A leaning, hollow steel column holds a gait trainer's hoist. Its outer face is open for service, and this part closes it.

Datum: the face's lower front corner, 5 mm above the ground. Distances in from an edge are measured level, not square to the sloping edge.
- The face is flat, 455 mm wide at the foot and 226 mm at the head, 2,562 mm up the slope. The head's front corner lies 494 mm further forward than the foot's.
- Along both edges the column's sheet turns in by 42 mm; its corners have a 9 mm outer radius.
- M5 threads: 29 mm in from each edge, at 165, 750, 1,335, 1,920 and 2,505 mm above the ground.
- No cooling air is needed.
- One person must take it off and put it back; patients and staff brush past it.

We need 60 a year.

A single flat sheet covers the whole opening, and its weight decides the material. In 1.5 mm aluminium 5052 it weighs about 3.2 kg; in steel it would be over 9 kg, awkward for one person at 2.5 m height.

Its long edges lie 14 mm in from the column's edges, so it rests on the flat past the 9 mm corner and still laps the turned-in sheet by 28 mm. Top and bottom stop 5 mm short of the column's ends. The ten 5.5 mm holes match the threads.

It is laser cut with 4 mm corners and needs no bend. The blank is brushed on both faces, which breaks the edges by 0.2 mm before coating.

CAD program (build123d, mm):

```python
"""Hoist panel. The origin is the lower front corner of the column's outer face: x runs rearward, y down the slope and z outward, so the panel lies at negative y."""

import math
from build123d import *

SKIN = 1.5
EDGE_BREAK = 0.2  # the large sheets that a hand meets are brushed as flat blanks, which breaks their cut edges by so much
SKEW = 21
COLUMN_LOW = 5
COLUMN_TOP = 2542
COLUMNS = {  # inner face x, front edge y, width and depth, at the foot and at the head
    -1: ((741, 561, 246, 455), (467, 100, 160, 226)),
    1: ((734, -642, 146, 264), (482, -247, 124, 226)),
}
PANEL_EDGE = 14
PANEL_SCREW_IN = 29
PANEL_SCREWS_Z = (165, 750, 1335, 1920, 2505)
PANEL_EARTH_Z = 200
CLEAR = {3: 3.4, 4: 4.5, 5: 5.5, 6: 6.6, 8: 9, 10: 11, 12: 13.5}  # ISO 273 medium
Y = Vector(0, 1, 0)
Z = Vector(0, 0, 1)


def tan(degrees):
    return math.tan(math.radians(degrees))


def at(origin, z=Z, x=None):
    return Location(Plane(origin=origin, x_dir=x, z_dir=z))


def meet(*planes):
    """The point that three planes share."""
    a, b, c = (p.z_dir for p in planes)
    u, v, w = (p.z_dir.dot(p.origin) for p in planes)
    return (b.cross(c) * u + c.cross(a) * v + a.cross(b) * w) / a.dot(b.cross(c))


def flat(normal, point):
    return Plane(origin=point, z_dir=normal)


def pz(z):
    return flat(Z, (0, 0, z))


def corners(plane, *edges):
    """The corners of a wall that lies in a plane and is bounded by other planes in turn."""
    return [meet(plane, a, b) for a, b in zip(edges, edges[1:] + edges[:1])]


def rims(piece, sides=(0, -1)):
    """The edges of a flat piece's outline and windows, on its underside (0) and its top (-1)."""
    return [edge for side in sides for edge in piece.faces().sort_by(Axis.Z)[side].edges() if not edge.is_closed]


BEAM_WAY = Vector(1, -tan(SKEW), 0).normalized()


def column(s):
    """The inner, front, outer and rear face of a column, each facing out."""
    ends = []
    for (x, y, wide, deep), z in zip(COLUMNS[s], (COLUMN_LOW, COLUMN_TOP)):
        inner = Vector(s * x, y, z)
        outer = inner + Vector(1, -tan(SKEW), 0) * s * wide
        ends.append((inner, outer, inner + Y * deep, outer + Y * deep))
    rise = [top - low for low, top in zip(*ends)]
    low = ends[0]
    return (flat(rise[0].cross(Y) * s, low[0]), flat(BEAM_WAY.cross(rise[0]), low[0]), flat(Y.cross(rise[1]) * s, low[1]), flat(rise[2].cross(BEAM_WAY), low[2]))


def opening(s, inset):
    """Planes along the front and the rear edge of a column's outer face, so far in from them."""
    _, front, _, rear = column(s)
    return [flat(face.z_dir, face.origin + Y * way * inset) for face, way in ((front, 1), (rear, -1))]


def panel_screws(s):
    outer = column(s)[2]
    return [at(meet(outer, edge, pz(z)), outer.z_dir) for edge in opening(s, PANEL_SCREW_IN) for z in PANEL_SCREWS_Z]


PANEL_EARTH = at(sum((meet(column(1)[2].offset(SKIN), edge, pz(PANEL_EARTH_Z)) for edge in opening(1, 0)), Vector()) / 2, -column(1)[2].z_dir, Y)


def panel_plane(s):
    outer = column(s)[2]
    return Plane(origin=outer.origin, x_dir=Y, z_dir=outer.z_dir)


s = -1
vents = ()

plane, edges = panel_plane(s), opening(s, PANEL_EDGE)
local = lambda p: tuple(plane.to_local_coords(p))[:2]
with BuildPart() as part:
    with BuildSketch() as outline:
        add(Face(Wire.make_polygon([local(p) for p in corners(plane, pz(COLUMN_LOW + 5), edges[0], pz(COLUMN_TOP - 5), edges[1])])))
        fillet(outline.vertices(), 4)
        with Locations([local(place.position) for place in panel_screws(s)]):
            Circle(CLEAR[5] / 2, mode=Mode.SUBTRACT)
        if s > 0:
            with Locations(local(PANEL_EARTH.position)):
                Circle(2.5, mode=Mode.SUBTRACT)
        for z in vents:  # cooling slots
            with Locations(local(sum((meet(plane, edge, pz(z)) for edge in edges), Vector()) / 2)), GridLocations(0, 12, 1, 8):
                SlotOverall(110, 5, mode=Mode.SUBTRACT)
    extrude(amount=SKIN, dir=Z)
    chamfer(rims(part), EDGE_BREAK)

result = part.part
```
